This is the common floor of a leak test machine with four stations, carried by two people. Coordinates are in mm from its centre, x right, y rearwards. Stations stand at x = ±75 and ±225; their x offsets follow.

- Deck below: four M8 screws on 604 x 378.
- Nest block: M6 at (±39, −165 and −107); 5 mm dowels at (−20, −163), (20, −109).
- Post foot: M8 at (±30, −85 and −5); dowels at (±30, −45).
- Valve block: M5 at (±42, 73 and 127); dowels at (±42, 101).
- Handles: M6 pairs, 117 apart in y, about (±326.5, ±130.5).
- Rear units: M4 at (−235, 199), (−161, 199), (63, 175), (107, 175); M5 on 74 x 27 about (181, 187.5).
- Each station lifts its foot with 785 N and presses its nest down equally. The lift acts over the nest's middle, 91 in front of the foot's, so it also tips the foot rearwards with 71 N m.
- Blocks come off for service and return to place.
- Room: 760 x 500. Dry factory. Ten a year.

The handles and the rear units spread the plate to 685 x 440 mm. At that size weight decides the material: 15 mm of aluminium is 12 kg, where steel would be 35 kg. The 15 mm gives the M8 foot screws room for nearly two diameters of thread.

Pockets 9 mm deep underneath take out another 2 kg. Three of 50 x 354 lie between the stations and four of 66 x 120 under the valve blocks, clear of every hole. Under nests and feet, where the lift and the press act, the plate stays full.

Each dowel is pressed 8 mm deep onto a flat floor, so all stand equally proud. A 3.3 mm hole goes on through, and a punch from below drives a damaged dowel out.

Ten plates a year suit routing from standard plate. All threads run right through, which makes them easy to tap. The deck screws' heads are sunk below the surface.

CAD program (build123d, mm):

```python
"""Base plate."""

from collections import namedtuple
from build123d import *

Thread = namedtuple("Thread", "d pitch core clear head key counterbore", defaults=(0, 0, 0, 0))
M4 = Thread(4, 0.7, 3.3, 4.5, 7, 3, 8)
M5 = Thread(5, 0.8, 4.2, 5.5, 8.5, 4, 10)
M6 = Thread(6, 1, 5, 6.6, 10, 5, 11)
M8 = Thread(8, 1.25, 6.8, 9, 13, 6, 14.5)
DOWEL_L = 16
DOWEL_TIGHT = 4.98
DOWEL_PILOT = 4.8
DOWEL_SEAT, KNOCK_OUT = DOWEL_L / 2, 3.3  # a dowel is pressed home on a flat floor, and driven out by a 3 mm punch from below
EDGE = 0.5
LEAD_IN = 0.3
SEAT_REAM = DOWEL_SEAT - EDGE  # the dowel's chamfer lies below the reamed part
PITCH = 150
STATIONS = range(4)
STATION_X = [(i - 1.5) * PITCH for i in STATIONS]
BASE_W, BASE_D, BASE_T, BASE_Y, BASE_CORNER = 685, 440, 15, 136, 4
DECK_HOLES = (604, 378)
DECK_SINK = 9
RELIEF_DEPTH, RELIEF_R = 9, 8  # pockets underneath lighten it for carrying
LONG_RELIEF, LONG_RELIEF_Y, SHORT_RELIEF = (50, 354), 113, (66, 120)  # between the stations; under each manifold
HANDLE_GRID = (653, 261)
HANDLE_HOLES = 117
NEST_HOLES = (78, 58)
NEST_DOWELS = [(-20, -27), (20, 27)]
POST_Y = 91
FOOT_HOLES = (60, 80)
FOOT_DOWELS = [(-30, 0), (30, 0)]
MANIFOLD_D = 126
MANIFOLD_Y = 159
MANIFOLD_SCREWS = [(x, y) for x in (-42, 42) for y in (50, 104)]
MANIFOLD_DOWELS = [(-42, 78), (42, 78)]
ISLAND_AT = (-198, 335)
ISLAND_SCREWS = 74
DUMP_AT = (85, 311)
DUMP_SCREWS = 44
BOX_AT = (181, 296)
BOX_AXIS = 27.5
BOX_SCREWS = (74, 27)
CUT = Mode.SUBTRACT


def grid(size, x=0, y=0):
    """The four corners of a hole pattern."""
    return [(x + a * size[0] / 2, y + b * size[1] / 2) for a, b in ((-1, -1), (1, -1), (1, 1), (-1, 1))]


def pair(pitch, middle=0):
    return middle - pitch / 2, middle + pitch / 2


def on_top(spots, z):
    return Locations(*[(x, y, z) for x, y in spots])


def chamfered(d, depth):
    CounterSinkHole(d / 2, d / 2 + LEAD_IN, depth, 90)


def counterbored(thread, sink):
    CounterBoreHole(thread.clear / 2, thread.counterbore / 2, sink)


def seated():
    """A press fit for a dowel, with a floor to stop on."""
    chamfered(DOWEL_TIGHT, SEAT_REAM)
    Hole(DOWEL_PILOT / 2, DOWEL_SEAT)


def rim(part, end):
    """The outer edges of the top (-1) or bottom (0) face."""
    return part.faces().sort_by(Axis.Z)[end].outer_wire().edges()


def in_row(spots, y=0):
    """A station's hole pattern at all four stations, from the middle of the base plate."""
    return [(x + a, y + b - BASE_Y) for x in STATION_X for a, b in spots]


HANDLE_SCREWS = [(x, b) for x, y in grid(HANDLE_GRID) for b in pair(HANDLE_HOLES, y)]
REAR_SCREWS = [
    *[(x, ISLAND_AT[1] - BASE_Y) for x in pair(ISLAND_SCREWS, ISLAND_AT[0])],
    *[(x, DUMP_AT[1] - BASE_Y) for x in pair(DUMP_SCREWS, DUMP_AT[0])],
]
BOX_TAPS = grid(BOX_SCREWS, BOX_AT[0], BOX_AT[1] + BOX_AXIS - BASE_Y)
BASE_TAPS = {
    M4: REAR_SCREWS,
    M5: in_row(MANIFOLD_SCREWS, MANIFOLD_Y) + BOX_TAPS,
    M6: in_row(grid(NEST_HOLES)) + HANDLE_SCREWS,
    M8: in_row(grid(FOOT_HOLES), POST_Y),
}
BASE_DOWELS = in_row(NEST_DOWELS) + in_row(FOOT_DOWELS, POST_Y) + in_row(MANIFOLD_DOWELS, MANIFOLD_Y)
RELIEFS = {
    LONG_RELIEF: [(x + PITCH / 2, LONG_RELIEF_Y - BASE_Y) for x in STATION_X[:-1]],
    SHORT_RELIEF: in_row([(0, MANIFOLD_D / 2)], MANIFOLD_Y),
}

with BuildPart() as plate:
    with BuildSketch() as outline:
        Rectangle(BASE_W, BASE_D)
        chamfer(outline.vertices(), BASE_CORNER)
    extrude(amount=BASE_T)
    chamfer(rim(plate, -1), EDGE)
    with BuildSketch():
        for size, spots in RELIEFS.items():
            with Locations(*spots):
                RectangleRounded(*size, RELIEF_R)
    extrude(amount=RELIEF_DEPTH, mode=CUT)
    with on_top(grid(DECK_HOLES), BASE_T):
        counterbored(M8, DECK_SINK)
    for thread, spots in BASE_TAPS.items():
        with on_top(spots, BASE_T):
            chamfered(thread.d, BASE_T)
    with on_top(BASE_DOWELS, BASE_T):
        seated()
        Hole(KNOCK_OUT / 2)

result = plate.part
```
